This lid closes a worm gearbox and carries the upper ends of its shafts. 100,000 a year. Datum: output axis x=y=0, z up from the glass; mm.
- Case rim z=31: R23.2 about the output axis, R19.2 about the gear pin, worm bay x=−2.8 to 34.8, out to y=−49.7.
- Lid screws, 2.2: (11,23.6), (−24.9,7.6), (23,−48.1).
- Upper bush 6×10×6, flange 14×2 facing down, seat z=36.3; 40 N upward, 75 N sideways from its gear.
- Gear pin 2 across at (15.75,−18.11), top z=39.2; its wheel, 33.2 across, ends at z=37.
- Worm along x at y=−36.69, z=34.5. Bearing 7 across starts at x=26.3, outer ring's bore 4.6; worm collar 4.2 before it. Stop the outer ring moving toward −x: 33 N.
- Case's bearing post x=26.4 to 30.8, 10 wide, top z=39.2; motor wall x=−3.5 to −1, 24.4 wide, rises to z=41.8; motor's can 27.7 across on the worm's axis, from x=−3.5 toward −x.
- Ceiling above: z=41.2, higher over the motor.

Bush and pin must stay true to the case under load, so the lid is moulded in PA6-GF30, 1.8 mm thick. Its top lies at z=40.5, which leaves 0.7 mm under the ceiling.

The bush is pressed into a 9.94 mm bore from below. Its flange bears on a 14 mm boss, so the 40 N upward load pushes it home instead of out. The pin enters a 1.98 mm hole in a second boss, which stops 0.3 mm above the wheel.

The worm's bearing is held by a fork, 8 mm wide and 1.8 mm thick, that comes down with the lid. Its face is drafted, and stands 0.12 mm from the bearing at the ring's top and 0.17 mm at the fork's tip. Its slot is about 5.2 mm wide: it clears the 4.2 mm collar and touches only the outer ring. Closing the box thus secures the bearing with no extra part.

The lid is open at the motor's wall, which stands taller than the lid, and recessed over the bearing post. Three lugs take the screws.

The part in CadQuery (millimetres):

```python
"""Gear lid."""

import math
import cadquery as cq

DRAFT = 1
BIG, SMALL = 2.9, 2.2  # thread-forming screws
CLEAR = {BIG: 3.3, SMALL: 2.6}
BOSS = {BIG: 6.4, SMALL: 5.2}
THIN = 1.8
SPUR_M = 0.6
PINION_TEETH = 12
GEAR_TEETH = 68
WORM_M = 0.5
WHEEL_TEETH = 64
WORM_PITCH_R = 2.5
WHEEL_W = 5
HELIX = math.degrees(math.asin(WORM_M / (2 * WORM_PITCH_R)))
WHEEL_R = WORM_M * WHEEL_TEETH / 2 / math.cos(math.radians(HELIX))
PIN_ANGLE, PIN_REACH = -49, SPUR_M * (PINION_TEETH + GEAR_TEETH) / 2
PIN_X, PIN_Y = PIN_REACH * math.cos(math.radians(PIN_ANGLE)), PIN_REACH * math.sin(math.radians(PIN_ANGLE))
WORM_Y, Z_WORM, MOTOR_X = PIN_Y - WHEEL_R - WORM_PITCH_R, 34.5, -3.5  # the worm's axis, and the motor's face
MOTOR_D = 27.7
MOTOR_WALL = 2.5
WORM_BEARING = (3, 7, 3)
WORM_SHOULDER = 29.8
BEARING_CLEAR = 5.4
BEARING_X = MOTOR_X + WORM_SHOULDER
CASE_R = 23.2
WHEEL_CASE_R = 19.2
Z_CASE_RIM = 31
Z_LID = 40.5
EAR_T, POST_W, Z_POST, FORK_W, MOTOR_WALL_W = 3, 10, 39.2, 8, 24.4
UPPER_BUSH = (6, 10, 6, 14, 2)
PRESS, PIN_PRESS = 0.06, 0.02  # by which a moulded seat is smaller than its bush, or its pin
Z_PIN = 21.2
PIN_D = 2
PIN_L = 18
Z_TOP_BUSH = 36.3


def belt_prism(wheels, z0, z1, grow=0.0):
    """Extrudes the outline that runs anticlockwise round circles (x, y, r), grown by an offset; it narrows on the way by the draft."""
    wheels = [(x, y, r + grow) for x, y, r in wheels]
    runs = []
    for (ax, ay, ra), (bx, by, rb) in zip(wheels, wheels[1:] + wheels[:1]):
        length = math.hypot(bx - ax, by - ay)
        out = math.atan2(by - ay, bx - ax) - math.acos(max(-1, min(1, (ra - rb) / length)))
        c, s = math.cos(out), math.sin(out)
        runs.append(((ax + ra * c, ay + ra * s), (bx + rb * c, by + rb * s)))
    outline = cq.Workplane("XY", origin=(0, 0, z0)).moveTo(*runs[0][0])
    for (_, end), following in zip(runs, runs[1:] + runs[:1]):
        outline = outline.lineTo(*end).tangentArcPoint(following[0], relative=False)
    return outline.close().extrude(z1 - z0, taper=DRAFT)


def box_plan(x0, x1, y0, y1, r):
    return [(x0 + r, y0 + r, r), (x1 - r, y0 + r, r), (x1 - r, y1 - r, r), (x0 + r, y1 - r, r)]


def post(x, y, d, z0, z1, draft=DRAFT):
    """A round boss or hole of diameter d at z0, which narrows toward z1."""
    high = abs(z1 - z0)
    cone = cq.Solid.makeCone(
        d / 2,
        d / 2 - high * math.tan(math.radians(draft)),
        high,
        cq.Vector(x, y, z0),
        cq.Vector(0, 0, 1 if z1 > z0 else -1),
    )
    return cq.Workplane(obj=cone)


def holes(places, d, z0, z1):
    """Straight round holes."""
    return cq.Workplane("XY", origin=(0, 0, z0)).pushPoints(places).circle(d / 2).extrude(z1 - z0)


def slab(x0, x1, y0, y1, z0, z1, draft=DRAFT):
    """A block that narrows from z0 to z1, or widens if the draft is negative."""
    wide, deep = x1 - x0, y1 - y0
    base = cq.Workplane("XY", origin=((x0 + x1) / 2, (y0 + y1) / 2, z0)).rect(wide, deep)
    if draft > 0 and z1 > z0:
        return base.extrude(z1 - z0, taper=draft)
    inset = 2 * abs(z1 - z0) * math.tan(math.radians(draft))
    return base.workplane(offset=z1 - z0).rect(wide - inset, deep - inset).loft(ruled=True)


def polar(r, *angles, about=(0, 0)):
    return [(about[0] + r * math.cos(math.radians(a)), about[1] + r * math.sin(math.radians(a))) for a in angles]


LID_LUGS = [*zip(polar(CASE_R + 2.8, 65, 163), polar(CASE_R - 3, 65, 163)), ((23, -48.1), (22, -42))]
WORM_BAY = [(0.2, -12, 3), (0.2, WORM_Y - 10, 3), (30.3, WORM_Y - 3.2, 4.5), (PIN_X, PIN_Y, WHEEL_CASE_R)]
BEARING_POST = box_plan(BEARING_X + 0.1, BEARING_X + WORM_BEARING[2] + 1.5, WORM_Y - POST_W / 2, WORM_Y + POST_W / 2, 1)


def gear_room(z0, z1, grow):
    """The plan of case and lid, from the rim at z0 to z1."""
    return post(0, 0, 2 * (CASE_R + grow), z0, z1).union(belt_prism(WORM_BAY, z0, z1, grow))


def lid_body():
    return gear_room(Z_CASE_RIM, Z_LID, 0).union(
        slab(MOTOR_X - 0.3, MOTOR_X + MOTOR_WALL, WORM_Y + MOTOR_WALL_W / 2, WORM_Y + MOTOR_WALL_W / 2 + 3, Z_CASE_RIM, Z_LID)
    )


def make_gear_lid():
    ceiling, wheel_top = Z_LID - THIN, Z_WORM + WHEEL_W / 2
    lid = lid_body()
    # each ear runs from a screw into the wall at another point
    for at, toward in LID_LUGS:
        r = BOSS[SMALL] / 2 + 0.1
        lid = lid.union(belt_prism([(*at, r), (*toward, r)], Z_CASE_RIM, Z_CASE_RIM + EAR_T))
    lid = (
        lid.cut(gear_room(Z_CASE_RIM, ceiling, -THIN))
        .cut(post(PIN_X, PIN_Y, 2 * (WHEEL_CASE_R - THIN) - 0.2, Z_CASE_RIM, ceiling))
        .cut(slab(MOTOR_X - 5, MOTOR_X + MOTOR_WALL + 0.5, WORM_Y - 20, WORM_Y + MOTOR_WALL_W / 2 + 0.5, Z_CASE_RIM, Z_LID))  # for the motor's wall
        .cut(slab(MOTOR_X - 8, MOTOR_X, WORM_Y, WORM_Y + MOTOR_D / 2 + 0.3, Z_CASE_RIM, Z_LID, -DRAFT))  # for its can
        .cut(belt_prism(BEARING_POST, ceiling - 0.1, Z_POST + 0.2, 0.2))
    )
    # the fork comes down over the worm's neck and holds the bearing against its shoulder
    fork = (
        slab(BEARING_X - 0.1 - THIN, BEARING_X - 0.1, WORM_Y - FORK_W / 2, WORM_Y + FORK_W / 2, Z_POST + 0.3, Z_WORM - 2, 0.6)
        .cut(cq.Workplane("YZ", origin=(BEARING_X - 3, WORM_Y, Z_WORM)).circle((BEARING_CLEAR - 0.2) / 2).extrude(3))
        .cut(slab(BEARING_X - 3, BEARING_X, WORM_Y - BEARING_CLEAR / 2, WORM_Y + BEARING_CLEAR / 2, Z_WORM - 2, Z_WORM, 2.8))
    )
    return (
        lid.union(fork)
        .union(post(0, 0, UPPER_BUSH[3], ceiling + 0.5, Z_TOP_BUSH))
        .cut(holes([(0, 0)], UPPER_BUSH[1] - PRESS, Z_TOP_BUSH, Z_LID))
        .cut(post(0, 0, UPPER_BUSH[1] + 0.8, Z_TOP_BUSH, Z_TOP_BUSH + 0.5, 45))
        .union(post(PIN_X, PIN_Y, 3 * PIN_D, ceiling + 0.5, wheel_top + 0.3))
        .cut(holes([(PIN_X, PIN_Y)], PIN_D - PIN_PRESS, wheel_top + 0.3, Z_PIN + PIN_L + 0.35))
        .cut(post(PIN_X, PIN_Y, PIN_D + 0.5, wheel_top + 0.3, wheel_top + 0.6, 45))
        .cut(holes([at for at, _ in LID_LUGS], CLEAR[SMALL], Z_CASE_RIM, Z_CASE_RIM + EAR_T))
    )


result = make_gear_lid()
```
